- Lower rear cover of a robot's torso, glued under an upper one. 40 a year.
- Datum: the waist's turning axis, and the torso's base plane.
- The front cover meets it in the plane of the axis; the upper one at 180 mm high, where the body is 282 wide and 95 deep to the rear, with a 3 mm wall.
- The frame's rear sheet is 51 mm behind the axis, with M3 threads at ±55, 21 high.
- Below the base is a drum of 110 mm diameter, on which the torso turns. Five cables go down past it, 51 to 66 mm behind the axis, within 30 of the middle.
- It carries a switch and a charge socket, at ±45, 161 high: M16 bushes, 20 mm bezels, 22 mm deep behind their panel.
- Warm air from a circuit board, 91 high, has to get out.
- Charging plugs are pushed in by hand, indoors.

Nearly everything here is a local feature on a curved skin: a lap, wells, flat seats, slots. Sintered nylon forms them all in one piece, and 40 a year rules out a mould. The wall is 3 mm, painted after gluing.

Above the seam the inner half of the wall runs on for 7.8 mm. It goes inside the upper cover, which centres the two and gives the glue its area. With no gap between the two, sintered parts can jam and the glue has no room. So the lap's outer face is set in by 0.2 mm, which leaves it 1.3 mm thick, and its top ends 0.2 mm short of the upper cover's step.

Switch and socket sit on flat, 3 mm thick seats, 87 mm behind the axis. Their bodies then end 14 mm short of the frame. Each lies in a 26 mm recess, so the bezels don't stand out of the back.

Two screw wells reach in to the frame and keep 5 mm under the heads. Four slots of 70 × 4 mm let the air out beside the board. The floor has a 114 mm hole round the drum, and behind it an opening 80 mm wide for the cables.

CAD program (CadQuery, mm):

```python
"""Lower back shell. With the air's outlet and seats for main switch and charge socket.
The waist's axis is x = y = 0, and +y points to the rear. The torso's base plane is z = WAIST_Z = 804, not z = 0."""

import math
import cadquery as cq

LARGE_OD, LARGE_LENGTH, LARGE_PLATE = 110, 66, 6  # the waist's joint module
RUNNING_GAP = 1  # between a ring plate and the link that turns over it
CLEARANCE = {3: 3.4}
FOOT_T = 5  # left under the heads in the screw wells
WALL = 2.2
SKIN = 3
HIP_Z = 667
PELVIS_ROOM, PELVIS_T = 56, 8
PELVIS_TOP = HIP_Z + PELVIS_ROOM + PELVIS_T
WAIST_Z = PELVIS_TOP + LARGE_LENGTH + LARGE_PLATE + RUNNING_GAP
TORSO_DEPTH = 48
TORSO_SHEET = 3
BACK_SCREWS = ((-55, 825), (55, 825))
POWER_Z = 895
CHARGE_SOCKET = (-45, 965)
MAIN_SWITCH = (45, 965)
PANEL_HOLE = 16
BACK_SEAT = 87
SHELL_WALL, POST, WAIST_HOLE = 3, 10, LARGE_OD + 4
SHELL_SEAM, SHELL_LAP = 984, 8  # each shell is printed in two sections that are glued and painted over
LAP_GAP = 0.2  # room for the glue, outside the lap and over it
CHEST_ROWS = (  # height, half width, front, back, fullness
    (798, 115, 82, 82, 3.6), (830, 120, 88, 88, 3.6), (890, 130, 95, 92, 3.6), (970, 140, 100, 95, 3.6), (1040, 143, 102, 95, 3.6),
    (1095, 142, 96, 92, 3.6), (1135, 136, 79, 83, 3.5), (1156, 118, 58, 72, 3.2), (1169, 84, 32, 56, 2.8), (1175, 40, 10, 32, 2.4))
CHEST_EDGE = 8  # radius round the bottom
FAR = 400  # beyond any piece


def section(z, half, back, n, y):
    """The rear half of the outline at height z, from y to back. n: 2 an ellipse, 3 full, 6 nearly square."""
    turns = [k * math.pi / 400 for k in range(401)]
    rise = [abs(math.sin(t)) ** (2 / n) if 0 < k < 400 else 0 for k, t in enumerate(turns)]
    fine = [cq.Vector(-half * math.copysign(abs(math.cos(t)) ** (2 / n), math.cos(t)), y + (back - y) * r, z) for t, r in zip(turns, rise)]
    run = [0]
    for a, b in zip(fine, fine[1:]):
        run.append(run[-1] + (b - a).Length)
    points = [fine[0]]
    for k in range(1, 12):
        s = run[-1] * k / 12
        i = sum(r <= s for r in run) - 1
        points.append(fine[i] + (fine[i + 1] - fine[i]) * ((s - run[i]) / (run[i + 1] - run[i])))
    points.append(fine[-1])
    ways = [cq.Vector(0, way * run[-1] / 12, 0) for way in (1, -1)]
    curve = cq.Edge.makeSpline(points, tangents=ways, parameters=list(range(13)), scale=False)
    return cq.Wire.assembleEdges([curve, cq.Edge.makeLine(cq.Vector(half, y, z), cq.Vector(-half, y, z))])


def rounded(row, depth):
    """Rows that close the bottom flat, with an edge of radius depth."""
    z, half, front, back, n = row
    out = []
    for f in (0.12, 0.2, 0.3, 0.4, 0.5, 0.6, 0.7, 0.8, 0.87, 0.93, 0.97, 0.99, 1):
        edge = depth * (1 - f)
        out.append((z + depth * (1 - math.sqrt(1 - f * f)), half - edge, front - edge, back - edge, n))
    return out


def even(rows):
    """Rows at even steps, on curves that pass through the given ones and never overshoot them: a loft through uneven sections bulges."""
    steps = [math.hypot(b[0] - a[0], max(abs(v - u) for u, v in zip(a[1:4], b[1:4]))) for a, b in zip(rows, rows[1:])]
    rates = [[(v - u) / h for u, v in zip(a, b)] for a, b, h in zip(rows, rows[1:], steps)]
    slopes = [rates[0], *([2 * p * q / (p + q) if p * q > 0 else 0 for p, q in zip(a, b)] for a, b in zip(rates, rates[1:])), rates[-1]]
    out, count = [], min(max(round(sum(steps) / 15), 20), 40)
    for i in range(count):
        s, k = i * sum(steps) / (count - 1), 0
        while k < len(steps) - 1 and s > steps[k]:
            s, k = s - steps[k], k + 1
        t, h = s / steps[k], steps[k]
        out.append([(1 + 2 * t) * (1 - t) ** 2 * a + t * (1 - t) ** 2 * h * p + t * t * (3 - 2 * t) * b + t * t * (t - 1) * h * q
                    for a, b, p, q in zip(rows[k], rows[k + 1], slopes[k], slopes[k + 1])])
    return out


def laid(wall):
    """The chest's rows, moved in by wall."""
    def slope(k, i):
        a, b = CHEST_ROWS[max(k - 1, 0)], CHEST_ROWS[min(k + 1, len(CHEST_ROWS) - 1)]
        return (b[i] - a[i]) / (b[0] - a[0])

    rows = [(r[0], *(r[i] - wall * math.hypot(1, slope(k, i)) for i in (1, 2, 3)), r[4]) for k, r in enumerate(CHEST_ROWS)]
    first = (rows[0][0] + wall, *rows[0][1:])
    last = (rows[-1][0] + (1 if wall else 0), *rows[-1][1:])
    return even(rounded(first, CHEST_EDGE - wall) + rows[1:-1] + [last])


def upright(wall=0.0):
    """The rear half of the chest as a solid. With wall: the room inside, which reaches 1 past the middle and the top."""
    y = -1 if wall else 0
    return cq.Workplane(obj=cq.Solid.makeLoft([section(z, half, back, n, y) for z, half, _, back, n in laid(wall)]))


def below(z):
    return cq.Workplane("XY", origin=(0, 0, z - FAR)).box(FAR, FAR, FAR, centered=(True, True, False))


def rear_plane(y):
    """Faces the front, with x and z as its axes."""
    return cq.Workplane("XZ", origin=(0, y, 0))


# the lower section laps inside the upper
core = upright(SHELL_WALL / 2 + LAP_GAP)
part = (
    upright()
    .cut(upright(SHELL_WALL))
    .intersect(below(SHELL_SEAM + SHELL_LAP - LAP_GAP))
    .cut(below(SHELL_SEAM).translate((0, 0, FAR)).cut(core))
    .cut(cq.Workplane("XY", origin=(0, 0, WAIST_Z + 5)).circle(WAIST_HOLE / 2).extrude(-20))
)

# screw wells, from the frame's back out into the shell's wall
middle = upright(SHELL_WALL / 2)
frame_back = TORSO_DEPTH + TORSO_SHEET
for screw in BACK_SCREWS:
    post = rear_plane(frame_back).pushPoints([screw]).circle(POST / 2).extrude(-60).intersect(middle)
    part = (
        part.union(post)
        .cut(rear_plane(frame_back + 60).pushPoints([screw]).circle(6.2 / 2).extrude(60 - FOOT_T))
        .cut(rear_plane(frame_back + 60).pushPoints([screw]).circle(CLEARANCE[3] / 2).extrude(60))
    )

# sunk, flat seats in the back for switch and socket
for seat in (MAIN_SWITCH, CHARGE_SOCKET):
    boss = rear_plane(BACK_SEAT - SKIN).pushPoints([seat]).circle(13 + WALL).extrude(-20).intersect(middle)
    part = (
        part.union(boss)
        .cut(rear_plane(BACK_SEAT + 20).pushPoints([seat]).circle(13).extrude(20))
        .cut(rear_plane(BACK_SEAT + 20).pushPoints([seat]).circle(PANEL_HOLE / 2 + 0.2).extrude(30))
    )

# vents
part = part.cut(cq.Workplane("XZ", origin=(0, 70, POWER_Z)).rarray(1, 9, 1, 4).slot2D(70, 4).extrude(-40))

# cables to the pelvis
part = part.cut(cq.Workplane("XY", origin=(0, 52, WAIST_Z)).rect(80, 44).extrude(-20).edges("|Z").fillet(8))

result = part
```
